The finger linkage of a robot hand is fastened to an actuator's hollow rod through this part. Take the rod's front face as datum.

- Rod: 4.96 mm outside, tapped M4 x 0.5 to a depth of 6.4; its flat face runs from 4.0 to 4.76 across.
- Linkage: an M2.5 stud, 3 mm long, tightened while a 4 mm spanner holds this part.
- Inside the rod, a screw's nose comes to 8.3 mm behind the datum.
- The rigid cup round the body's front seal has a 5.2 bore and must slide off over the rod for repair, so this part must come off and go back on.
- Load: 200 N push and pull along the axis.
- Indoor use, handled with tools; 2,000 a year.

Push and pull take different paths. A push goes through the shoulder onto the rod's face, where 5.2 mm² carry 200 N at 38 MPa. A pull goes through the M4 x 0.5 stub. The head is 5.4 mm across, so it covers the rod's face.

The stub is 5.4 long and ends well short of the screw's nose. Next to the shoulder it has a neck 3.3 across and 1.3 long, where the threading tool runs out. This is the weakest section, 8.6 mm², and sees 23 MPa. It stays solid because the M2.5 hole, with 3.5 mm of thread, ends with its drill point at 5.1 in a head 5.7 long.

Two flats 4 mm apart take the spanner and run out in a 0.5 radius. Stainless 303 turns and threads well. The stub is cut on the bar, the front in a second chucking, and the flats are milled.

The model, in build123d:

```python
"""Rod end. Z runs rearward from this part's own front face; the brief's datum, the rod's front face, lies at z = 5.7."""

import math
from build123d import *

EDGE = 0.1
POINT = 118
END_D, END_L, END_BEVEL = 5.4, 5.7, 0.3
END_FLATS, END_FLAT_L, END_BLEND = 4, 4.7, 0.5  # for a 4 mm spanner
END_THREAD, END_PITCH, END_THREAD_L, END_DRILL_L = 2.5, 0.45, 3.5, 4.5  # ISO metric M2.5 for the user's fitting
FINE_PITCH = 0.5  # of the stub's M4 thread
STUB_D, STUB_L, STUB_NECK_D, STUB_NECK_L = 4, 5.4, 3.3, 1.3
SEAM = 0.15


def point_length(d):
    return d / 2 / math.tan(math.radians(POINT / 2))


def half_section(*points):
    """The half section of a turned piece, as (diameter, z)."""
    with BuildSketch(Plane.XZ) as s:
        Polygon(*[(d / 2, z) for d, z in points], align=None)
    return s.sketch


def tapped_hole(d, pitch, thread_l, drill_l, sink=0, flat=False):
    """A blind tapped hole that runs from z = 0 toward +Z."""
    core = d - pitch
    rim = [(d + 2 * sink, 0), (d, sink)] if sink else [(d, 0)]
    with BuildPart() as p:
        revolve(half_section((0, 0), *rim, (d, thread_l), (core, thread_l), (core, drill_l), (0, drill_l + (0 if flat else point_length(core)))), Axis.Z)
    return p.part


tip, flat = END_L + STUB_L, END_FLATS / 2
with BuildPart() as p:
    revolve(half_section((0, 0), (END_D - 2 * END_BEVEL, 0), (END_D, END_BEVEL), (END_D, END_L - SEAM), (END_D - 2 * SEAM, END_L),
                         (STUB_NECK_D, END_L), (STUB_NECK_D, END_L + STUB_NECK_L), (STUB_D, END_L + STUB_NECK_L),
                         (STUB_D, tip - FINE_PITCH * 0.7), (STUB_NECK_D, tip), (0, tip)), Axis.Z)
    add(tapped_hole(END_THREAD, END_PITCH, END_THREAD_L, END_DRILL_L, EDGE / 2), mode=Mode.SUBTRACT)
    with BuildSketch(Plane.XZ) as flats:  # bevelled in front, and running out in a blend
        Polygon((flat - EDGE, 0), (END_D, 0), (END_D, END_FLAT_L), (flat, END_FLAT_L), (flat, EDGE), align=None)
        fillet(flats.vertices().group_by(Axis.Y)[-1].sort_by(Axis.X)[0], END_BLEND)
        mirror(about=Plane.YZ)
    extrude(amount=END_D, both=True, mode=Mode.SUBTRACT)

result = p.part
```
